This plate joins the foot of a small walking robot to its lower leg. Datum: knee axis; x across the plate, z up along the leg.
- It bolts flat against two other leg plates with M3 bolts at (±5, −34.2) and (0, −84) mm.
- The knee servo's case ends at z = −30.5.
- The foot is a round 10 mm post on x = 0, with its top at z = −92.6. A slot 3.1 mm wide and 11.55 mm deep runs down from the top, across the full diameter.
- Two 2 mm dowels cross the slot, 3 and 8.5 mm below the post's top. A rubber cap over the post keeps them in. The foot must not rock.
- The foot's tip is at z = −120. It takes 10.5 N along the leg and, if it slips, about 6 N sideways, across the plate's thickness.
- Dry indoor floors; six a year.

The slot sets the thickness: polycarbonate sheet of a true 3 mm slides in with 0.1 mm to spare. Sheet can vary by 5%, up to 3.15 mm, which would not enter, so measure it and use none over 3.05 mm. The plate is drilled and routed flat.

It starts just under the knee servo at 22 mm wide, enough for the two upper bolts, and tapers to 14 mm at z = −91. From there a tang 8 mm wide and 13 mm long enters the post. It stops 0.15 mm above the slot's floor, so the dowel holes can line up, and its tip has 0.8 mm chamfers at the corners. These do not lead the thickness into the slot, so break the tip's two long edges with a file.

The sideways push is the hard case. At the upper dowel the tang is 6 mm wide net, so the stress is 6 × 24.4 / 9 = 16 MPa, even with no help from the post. The shoulder corners above it have 1.6 mm fillets.

The dowel holes are drilled undersize, then reamed to 2 mm through post and tang together. They are 5.5 mm apart, and that spacing stops rocking in the plane of the plate. Across the thickness, the slot's walls alone would let the foot rock: 0.1 mm of play over 11.4 mm of tang is 0.5° each way, and the 0.25 mm left by 2.85 mm sheet is 1.3°. The dowels must stop that, so use m6 dowels and an H7 reamer. Their play is then 0.008 mm at most, over 3 mm in the tang and 10 mm in the post: 0.2°, or 0.08 mm at the foot's tip.

The part in CadQuery (millimetres):

```python
"""Foot plate. Tapers from the knee to a tang for the foot post.

Drawn flat, with the knee axis at x = y = 0: y here is the leg's z, and z here runs through the thickness.
"""

import cadquery as cq

PLATE_T = 3  # yellow polycarbonate
M3_CLEAR = 3.3
CORNER_R = 1.6  # inside corners left by the cutter
SERVO_L = 40.6
SERVO_NEAR = 10.1  # output axis to the near end
SERVO_MID = SERVO_NEAR - SERVO_L / 2
EAR_PITCH = (48, 10)  # standard servo mounting pattern
EAR_HOLES = [(SERVO_MID + i * EAR_PITCH[0] / 2, j * EAR_PITCH[1] / 2) for i in (1, -1) for j in (1, -1)]
WINDOW_PLAY = 0.5
LEAD_IN = 0.4
ANKLE_Z = -84  # screw through all three plates
ANKLE_END = -91
ANKLE_HALF = 7
SHIN_HALF = 11
SHIN_TOP = SERVO_NEAR - SERVO_L - WINDOW_PLAY / 2
CALF_BOLTS = [*[(y, x) for x, y in EAR_HOLES[2:]], (0, ANKLE_Z)]
TANG_W = 8
TANG_L = 13
POST_TOP = ANKLE_END - CORNER_R
PIN_D = 2  # ISO 2338 dowels in holes reamed through post and tang, shut in by the cap
PINS_DOWN = (3, 8.5)  # from the top of the post: two, so that the foot cannot rock

side = [(SHIN_HALF, SHIN_TOP), (ANKLE_HALF, ANKLE_END), (TANG_W / 2, ANKLE_END), (TANG_W / 2, ANKLE_END - TANG_L)]
plate = (
    cq.Workplane("XY")
    .polyline([(-x, z) for x, z in side] + side[::-1])
    .close()
    .extrude(PLATE_T)
)
plate = (
    plate.edges("|Z")
    .edges("not <Y")
    .filter(lambda e: abs(abs(e.Center().x) - ANKLE_HALF) > 0.1)  # all but the ankle's outer corners
    .fillet(CORNER_R)
)
plate = plate.edges("|Z").edges("<Y").chamfer(2 * LEAD_IN)
plate = (
    plate.faces(">Z")
    .workplane(origin=(0, 0, 0))
    .pushPoints(CALF_BOLTS)
    .hole(M3_CLEAR)
    .pushPoints([(0, POST_TOP - down) for down in PINS_DOWN])
    .hole(PIN_D)
)

result = plate
```
